A sheet-metal hood on a forestry head is open at the front, and an electrical junction box sticks out of it. Close the front and both sides round that box.

Take x forward from the hood's front edge, y from the centreline and z up from the lower corner of that edge. The hood's 3 mm side sheets end at y = ±205, from z = 0 to 155. The box is 200 mm wide and leans forward; its foremost corner is at x = 141, z = 75, and its lowest one at z = 18. Its cables bend round at y = ±150, about 80 mm ahead of the edge.

Sloping sheets will close the top and will be cut to suit your upper edge. A 4 mm rubber flap hangs inside each side, on one M8 bolt, to close the gap below. Branches brush past all day. Quantity: 12 a year.

One sheet wraps the front and both sides, so the edges that branches strike are bends and not seams. It is 3 mm DC01, like the hood, to which it is welded.

The front face stands 152 mm ahead of the hood's edge, 11 mm clear of the box's foremost corner. It is 320 mm wide. The cheeks run from there back to the hood's 410 mm, turned in by 16.5°, so branches slide off instead of catching on a square shoulder. Where the cables bend they still have about 30 mm of room.

The lower edge falls 23 mm from the hood to the front face, which hides the box's underside. The face is 152 mm high.

The two bends have a 3 mm inner radius. A 9 mm hole in each cheek, 15 mm above its lower edge and near the front, takes the flap's bolt.

The part in build123d (millimetres):

```python
"""Hood nose, drawn in its place on the head: x runs backward, and the lower corner of the hood's front edge is at x = -331, z = 48. Sizes are to the sheet's inner faces."""

import math
from itertools import combinations
from build123d import *

CLEAR = {5: 5.5, 6: 6.6, 8: 9, 10: 11, 12: 13.5}  # clearance holes
HOOD_T = 3
HOOD_R = 3
HOOD_Y = 205
SHOULDER = 203
CHEEK_X = -331
SNOUT_X = -483
SNOUT_Y = 160
SNOUT_TOP = 177
SNOUT_LOW = 25
CHEEK_LOW = 48
SNOUT_BOLT = (132, 44)


def rod(d, a, b, mode=Mode.ADD):
    """A round bar, or a drilling, from a to b."""
    add(Solid.make_cylinder(d / 2, (Vector(b) - Vector(a)).length, Plane(origin=a, z_dir=Vector(b) - Vector(a))), mode=mode)


def drilling(d, a, b):
    rod(d, a, b, Mode.SUBTRACT)


def normal(ring):
    return sum((a.cross(b) for a, b in zip(ring, ring[1:] + ring[:1])), Vector()).normalized()


def folded(t, r, toward, *facets):
    """Sheet of thickness t on flat facets, bent with inner radius r where two share an edge. It lies on that side of the first facet which looks toward."""
    rings = [[Vector(p) for p in facet] for facet in facets]
    if normal(rings[0]).dot(Vector(toward)) < 0:
        rings[0].reverse()
    sides = lambda ring: list(zip(ring, ring[1:] + ring[:1]))
    bends = []
    for i, j in combinations(range(len(rings)), 2):
        if any(side in sides(rings[j]) for side in sides(rings[i])):
            rings[j].reverse()
        bends += [(i, k, j, sides(rings[j]).index((b, a))) for k, (a, b) in enumerate(sides(rings[i])) if (b, a) in sides(rings[j])]
    normals, solids = [normal(ring) for ring in rings], []
    for i, k, j, m in bends:
        a, b = sides(rings[i])[k]
        along, angle = (b - a).normalized(), normals[i].get_angle(normals[j])
        inward = {i: normals[i].cross(along), j: along.cross(normals[j])}
        radius = r if inward[j].dot(normals[i]) < 0 else -(r + t)
        back = abs(radius) * math.tan(math.radians(angle / 2))

        def reach(n, corner, step):
            p, q = rings[n][corner % len(rings[n])], rings[n][(corner + step) % len(rings[n])]
            return (p + (q - p) * back / (q - p).dot(inward[n]) - a).dot(along)

        start, end = max(reach(i, k, -1), reach(j, m + 1, 1)), min(reach(i, k + 1, 1), reach(j, m, -1))
        for n, corner, s in ((i, k, start), (i, k + 1, end), (j, m, end), (j, m + 1, start)):
            rings[n][corner % len(rings[n])] = a + along * s + inward[n] * back
        p, q = sides(rings[i])[k]
        section = Face(Wire.make_polygon([p, q, q + normals[i] * t, p + normals[i] * t]))
        solids.append(Solid.revolve(section, angle, Axis(p - normals[i] * radius, normals[i].cross(normals[j]))))
    solids += [Solid.extrude(Face(Wire.make_polygon(ring)), n * t) for ring, n in zip(rings, normals)]
    return solids[0].fuse(*solids[1:]).clean()


def other(p):
    """The same place on the other side of the head."""
    return (p[0], -p[1], *p[2:])


def aim(at, way, x_dir=None):
    return Location(Plane(origin=at, x_dir=x_dir, z_dir=way))


def pair(at, way):
    return [aim(at, way), aim(other(tuple(at)), other(tuple(way)))]


def spot(place, *p):
    return tuple((place * Pos(*p)).position)


NEAR = (0, -1, 0)
SNOUT_SIDE = [(CHEEK_X, -HOOD_Y, CHEEK_LOW), (SNOUT_X, -SNOUT_Y, SNOUT_LOW), (SNOUT_X, -SNOUT_Y, SNOUT_TOP), (CHEEK_X, -HOOD_Y, SHOULDER)]
SNOUT = Plane(origin=(CHEEK_X, -HOOD_Y, 0), x_dir=(SNOUT_X - CHEEK_X, HOOD_Y - SNOUT_Y, 0), z_dir=(HOOD_Y - SNOUT_Y, CHEEK_X - SNOUT_X, 0))  # looks inward
SNOUT_HOLE, SNOUT_OUT = SNOUT.from_local_coords((*SNOUT_BOLT, 0)), -SNOUT.z_dir

face = [*SNOUT_SIDE[1:3], other(SNOUT_SIDE[2]), other(SNOUT_SIDE[1])]
with BuildPart() as nose:
    add(folded(HOOD_T, HOOD_R, NEAR, SNOUT_SIDE, face, [other(p) for p in SNOUT_SIDE]))
    for place in pair(SNOUT_HOLE, SNOUT_OUT):
        drilling(CLEAR[8], spot(place, 0, 0, -1), spot(place, 0, 0, HOOD_T + 1))

result = nose.part
```
